To find its home position exactly, a carriage on a ball screw of 5 mm lead needs one signal per turn. This part rides on the shaft coupling and gives a forked light sensor that signal.

- Datum: the shaft's axis and the middle plane of the sensor's slot.
- Coupling hub: 25 mm in diameter. Its surface is free from 1.25 mm on the screw's side of the plane, where a clamp screw's recess begins, to 1 mm on the motor's side, where the bellows begins.
- Sensor: slot 5 mm wide, light beam 16 mm from the axis. The fork's tips reach in to 13.5 mm, and the slot's floor lies at 24.5 mm.
- A fixed bracket passes over the coupling, 19.5 mm from the axis. The coupling is fitted with this part already on it, through the bracket's 36 mm motor bore.
- Speed: up to 20 turns a second. There is no outside load.
- Clean, dry air at 22 °C.
- Yearly need: 40.

The beam must be blocked all round except at one place, so this is a thin ring with one slot. I laser-cut it from 5052 aluminium sheet and anodise it black, so that it throws little light back at the sensor.

The hub offers a band only 2.25 mm wide. Sheet of 1.5 mm fits there and runs with 1.75 mm of air on each side in the fork. The 25.2 mm bore leaves a 0.1 mm gap for glue, which needs no room for screws.

The outside diameter is 35.5 mm. The rim then reaches 1.75 mm past the beam and stays 1.75 mm clear of the bracket. On its way in it passes the 36 mm bore with 0.25 mm to spare all round, so it can't be made larger.

The slot is 2 mm wide and 4 mm deep, so its floor lies 2.25 mm inside the beam. At 16 mm radius it spans 2 / (2π × 16) = 1/50 of a turn, or 0.1 mm of carriage travel. The missing metal weighs about 0.03 g, too little to need balancing.

CAD program (build123d, mm):

```python
"""Index disc. One pulse a turn, which makes the home position exact."""

from build123d import *

UP = (0, 0, 1)
RIGHT = (1, 0, 0)
REAR = (0, 1, 0)
COUPLING_D = 25
INDEX_D = 35.5
INDEX_T = 1.5
INDEX_SLOT = (2, 4)


def about(width, centre=0):
    return centre - width / 2, centre + width / 2


def repeated(shape, centres, *sizes, **options):
    with BuildSketch(mode=Mode.PRIVATE) as sketch:
        with Locations(*(centres or [(0, 0)])):
            shape(*sizes, **options)
    return sketch.sketch


def discs(d, *centres):
    return repeated(Circle, centres, d / 2)


def bars(width, height, *centres):
    return repeated(Rectangle, centres, width, height)


def pad(sketch, axis, span, mode=Mode.ADD):
    """Extrudes a sketch along x (drawn in y, z), y (in x, z) or z (in x, y) between two levels."""
    plane, way = {"x": (Plane.YZ, RIGHT), "y": (Plane.XZ, REAR), "z": (Plane.XY, UP)}[axis]
    extrude(Pos(Vector(way) * min(span)) * (plane * sketch), abs(span[1] - span[0]), dir=way, mode=mode)


def cut(sketch, axis, span=(-600, 600)):
    pad(sketch, axis, span, Mode.SUBTRACT)


with BuildPart() as p:
    pad(discs(INDEX_D) - discs(COUPLING_D + 0.2), "z", about(INDEX_T))
    cut(bars(INDEX_SLOT[0], 2 * INDEX_SLOT[1], (0, INDEX_D / 2)), "z")

result = p.part
```
